The gripper of a small robot is lifted by a servo, and this part joins the two. Datum: the face that carries the gripper, with the servo's axis through it.

- The servo's spline is 5.9 mm across, with 25 teeth 0.3 mm deep. It runs from 5 mm behind the face to 9.5 mm, where a fixed boss begins. It has an M3 thread for a pan-head screw (head 5.6 x 2.4 mm).
- The gripper's plate, 1.5 mm thick, lies on the face. Its 3.7 mm holes are 16 mm behind the axis and 8 mm above and below it.
- The kit's fasteners grip 3.0 mm in all, and their tails open to 5.3 mm behind the joint.
- Another part turns 1 mm in front of the face, and a lead crosses close in front of the axis, so nothing may stand proud there.
- Pupils should be able to refit the gripper on an 8 mm hole grid.
- Working torque 0.06 N m, servo stall 2.45 N m.
- Free radius 25 mm. 10,000 a year.

At stall the spline sees 2.45 / 0.00295 = 830 N. Shared by 25 teeth, 0.3 mm deep and about 3.4 mm long, that is some 33 MPa. Acetal bears this for a moment, and it moulds the fine teeth cleanly.

The hub reaches 9 mm back and so stays 0.5 mm short of the servo's boss. The screw head sinks into a seat 2.5 mm deep and ends just below the face, clear of the lead that crosses there. Between seat and spline 2.5 mm of material remains for the screw to clamp.

The disc is 44 mm across and 3 mm thick. That takes 20 grid holes, among them the gripper's two. The fasteners leave only 1.5 mm for the disc, so each hole is opened to 5.4 mm from behind, which also gives the tails room. A rim 1 mm high stiffens the edge, and the roots of hub and rim are rounded. The 5.4 mm openings run on to 4 mm behind the face, and so cut through the rounding at the rim. If they stopped at 3 mm, the rounding would hang over the eight outermost as a lip up to 0.1 mm thick, which would catch the mould's pins.

The model, in FreeCAD:

```python
"""Lift disc. z = 0 is the face that carries the work; the hub points to +z."""

import math
import FreeCAD as App
import Part
from FreeCAD import Vector

GRID = 8
HOLE = 3.7
SHEET = 1.5
ROOT_R = 0.6
FOOT_Y = 40
SERVO_TIP = 19
BIG_SPLINE = (5.9, 25, 0.3)
LIFT_DISC_D = 44
LIFT_DISC_T = 3
LIFT_DISC_SEAT = 2.5
CARRIER_Y = 16


def row(count):
    """Places of a centred row of grid holes."""
    return [(k - (count - 1) / 2) * GRID for k in range(count)]


def pins(places, diameter, z, height):
    """Round pins from the level z up."""
    return [Part.makeCylinder(diameter / 2, height, Vector(x, y, z)) for x, y in places]


def turned(points):
    """Revolves an outline of (radius, z) about z."""
    outline = Part.makePolygon([Vector(r, 0, z) for r, z in points + points[:1]])
    return Part.Face(outline).revolve(Vector(0, 0, 0), Vector(0, 0, 1), 360)


def spline_section(size, z, play=0):
    diameter, teeth, depth = size
    radii = [diameter / 2 + play - depth * (k % 2) for k in range(2 * teeth)]
    points = [Vector(r * math.cos(k * math.pi / teeth), r * math.sin(k * math.pi / teeth), z) for k, r in enumerate(radii)]
    return Part.Face(Part.makePolygon(points + points[:1]))


def round_floor(part, z, radius=ROOT_R):
    """Rounds all edges that lie on the level z: the roots of walls and bosses."""
    edges = [e for e in part.Edges if isinstance(e.Curve, Part.Circle) and abs(e.CenterOfMass.z - z) < 0.01]
    return part.makeFillet(radius, edges)


LIFT_SOCKET = FOOT_Y - SERVO_TIP - CARRIER_Y

holes = [(x, y) for x in row(5) for y in row(5) if 0 < math.hypot(x, y) < LIFT_DISC_D / 2 - 3]
r = LIFT_DISC_D / 2
part = turned([(3, 0), (r, 0), (r - 0.07, LIFT_DISC_T + 1), (r - 1.1, LIFT_DISC_T + 1), (r - 1.2, LIFT_DISC_T), (4.7, LIFT_DISC_T), (4.6, LIFT_SOCKET + 4),
               (1.6, LIFT_SOCKET + 4), (1.6, LIFT_DISC_SEAT), (2.95, LIFT_DISC_SEAT)])
part = round_floor(part, LIFT_DISC_T)
part = part.cut(spline_section(BIG_SPLINE, LIFT_SOCKET, 0.02).extrude(Vector(0, 0, 4)))
mouth_r = BIG_SPLINE[0] / 2 + 0.3
part = part.cut(Part.makeCone(mouth_r - 0.6, mouth_r, 0.6, Vector(0, 0, LIFT_SOCKET + 4 - 0.6)))
part = part.cut(pins(holes, HOLE, 0, LIFT_DISC_T))
part = part.cut(pins(holes, 5.4, SHEET, LIFT_DISC_T + 1 - SHEET))  # room for the rivets' legs, cut on through the rounding at the rim

result = part
Part.show(result)
```
